On the road, two folded pipe racks lie over this arm on each side of a pipe handling skid. Measured outward from the side face of the skid's runner, to which the arm is joined, the racks' 90 mm wide chords bear at 575 and 700 mm, with 6 kN and 8 kN including road shock. A 70 mm square post stands on the arm at 35 mm, and a 70 mm square hanger, tied to the skid's top chord, holds it at 470 mm. The bearing face is level, 30 mm above the runner's top; the runner is 180 mm high. A tube of 45 mm outside diameter and 75 mm length, which stores a loose pin, must stand upright in the arm at 767 mm. Nothing may reach beyond 850 mm. It lives outdoors, and 24 are needed a year.

This is a short bracket with a level top, so I saw it from 70 × 110 × 6 box section in S355, which welds straight to the runner, post and hanger. It is painted.

Outside the hanger the two racks give 8 × 0.195 + 6 × 0.07 = 2.0 kN m. The section modulus is about 55 cm³, so the stress is 36 N/mm². The hanger is needed: the beam's top 30 mm stands above the runner, so the weld there can't be counted on for the 9 kN m that both racks would give without it.

The length is 806 mm on the centre line. The tip is cut 10° off square, so the lower edge runs to 816 mm. A 45.5 mm hole at 767 mm takes the storage tube. At the tube's own 45 mm it would leave no play, and a tube that is slightly over size wouldn't go in. The hole passes through both walls, so rain that enters the tube runs out below. The hole lies outboard of the outer rack's load and costs no strength where the beam bends.

CAD program (OpenSCAD, mm):

```openscad
// Rest beam. x runs outward from the runner's side face, and z = 0 is at half the beam's height, 55 under the bearing face.
//
// RUNNER_Y, REST_TIP and REST_PIN_Y are measured from the skid's centre line.

$fn = 96;
eps = 1;

RUNNER_W = 150;
REST_BEAM_W = 70;
REST_BEAM_H = 110;
REST_BEAM_WALL = 6;
REST_BEAM_R = 1.5 * REST_BEAM_WALL;
REST_SOCKET_D = 45;
SOCKET_PLAY = 0.5;  // the hole over the tube that stands in it
RUNNER_Y = 455;
RUNNER_OUT = RUNNER_Y + RUNNER_W / 2;
REST_TIP = 1336;
REST_PIN_Y = 1297;  // on the road the loose pin stands here, outside the folded racks

length = REST_TIP - RUNNER_OUT;
end = -10;
spare = 2 * REST_BEAM_H;

module rounded_rectangle(w, h, r) {
    offset(r = r)
        square([w - 2 * r, h - 2 * r], center = true);
}

module draw_section() {
    difference() {
        rounded_rectangle(REST_BEAM_W, REST_BEAM_H, REST_BEAM_R);
        rounded_rectangle(REST_BEAM_W - 2 * REST_BEAM_WALL, REST_BEAM_H - 2 * REST_BEAM_WALL, REST_BEAM_R - REST_BEAM_WALL);
    }
}

difference() {
    rotate([90, 0, 90])
        linear_extrude(height = length + spare)
            draw_section();

    // leaning end
    translate([length, 0, 0])
        rotate([0, end, 0])
            translate([0, -spare, -spare])
                cube(2 * spare);

    // socket hole, down through both walls
    translate([REST_PIN_Y - RUNNER_OUT, 0, 0])
        cylinder(d = REST_SOCKET_D + SOCKET_PLAY, h = REST_BEAM_H + 2 * eps, center = true);
}
```
